Four of these hold the cover of a pool robot on its tray, and wet fingers open them without tools. Measure from the hinge axis, with x outward and y up. The hinge pin is 4.4 mm across, between ears 26.9 mm apart. The cover offers a ridge whose flat top is at y = 18.3, from x = -3.1 to 0.5. Its inner side falls at 45 degrees to a ledge at y = 16.4. Below the ridge the cover's wall stands at x = 1.2. The recess is 28 mm wide, open at the top, with its back wall at x = -12. Stay within x = 5, so that nothing catches on pool walls. When the robot is lifted full of water, the worst latch carries 31 N upward from the ridge. It must stay shut then, and swing down out of the way once opened. Sun and chlorine; 200,000 a year.

I make it as one polypropylene profile, 26 mm wide, moulded with the pin's bore along the mould's opening. Hook, barb and lip then all lie in the profile, and no slide is needed.

An arm reaches over the ridge, and a barb drops behind it with a matching 45 degree ramp. The ridge pushes up slightly inside the hinge axis, which tends to open the latch, and the ramp holds against that. About the pin the barb laps the ridge by 1.2 mm.

To let the barb ride over, the strap is thinned to 1.9 mm just below the arm. There, 31 N at a lever of 6.7 mm gives about 16 MPa, roughly half of polypropylene's yield. I estimate 10 N at the lip to open it, to be tested.

The lip rises to y = 24.8 and leaves 11 mm behind it for a fingertip. The strap's outer face is at x = 4.5.

The part in build123d (millimetres):

```python
"""Latch. About its pin: x outward, y up, z along the rim."""

from math import radians, tan
from build123d import *

ADD = Mode.ADD
CUT = Mode.SUBTRACT
DRAFT = 0.7
LATCH_W = 26
LATCH_PIN_D = 4.4
EAR_R = 4.3
LATCH = [(2.4, 0), (4.5, 0), (4.5, 20, 1.5), (0.6, 24.8, 0.6), (-0.8, 23.7, 0.6), (1.4, 21, 0.4), (1.4, 20, 0.4), (-8, 19.2, 0.8), (-8, 17.2, 0.4), (-5.4, 16.7), (-4.8, 16.7),
         (-3.2, 18.3), (2.6, 18.3, 0.6), (2.6, 16.4), (1.45, 15.7), (1.45, 14.8), (2.4, 14)]


def lean(length, draft=DRAFT):
    """How far a drafted wall moves in over its length."""
    return abs(length) * tan(radians(draft))


def outline(points, plane=Plane.XY):
    """A closed sketch through points; a third number rounds that corner."""
    with BuildSketch(plane) as sketch:
        Polygon(*[p[:2] for p in points], align=None)
        for u, v, radius in (p for p in points if len(p) == 3):
            fillet(sketch.vertices().sort_by_distance((u, v, 0))[0], radius)
    return sketch.sketch


def peg(d, z0, z1, mode=ADD, draft=DRAFT, at=Plane.XY):
    """Feature: a round boss or cored hole, d across at z0, that narrows toward z1."""
    base = Plane(at.origin + at.z_dir * z0, x_dir=at.x_dir, z_dir=at.z_dir * (z1 - z0))
    add(Solid.make_cone(d / 2, d / 2 - lean(z1 - z0, draft), abs(z1 - z0), base) if draft else Solid.make_cylinder(d / 2, abs(z1 - z0), base), mode=mode)


with BuildPart() as latch:
    with BuildSketch():
        add(outline(LATCH))
        Circle(EAR_R)
    extrude(amount=LATCH_W / 2)
    draft(latch.faces().filter_by(Plane.XY, reverse=True), Plane.XY, 0.6)
    peg(LATCH_PIN_D + 0.48, LATCH_W / 2, 0, CUT, draft=0.6)
    mirror(about=Plane.XY)

result = latch.part
```
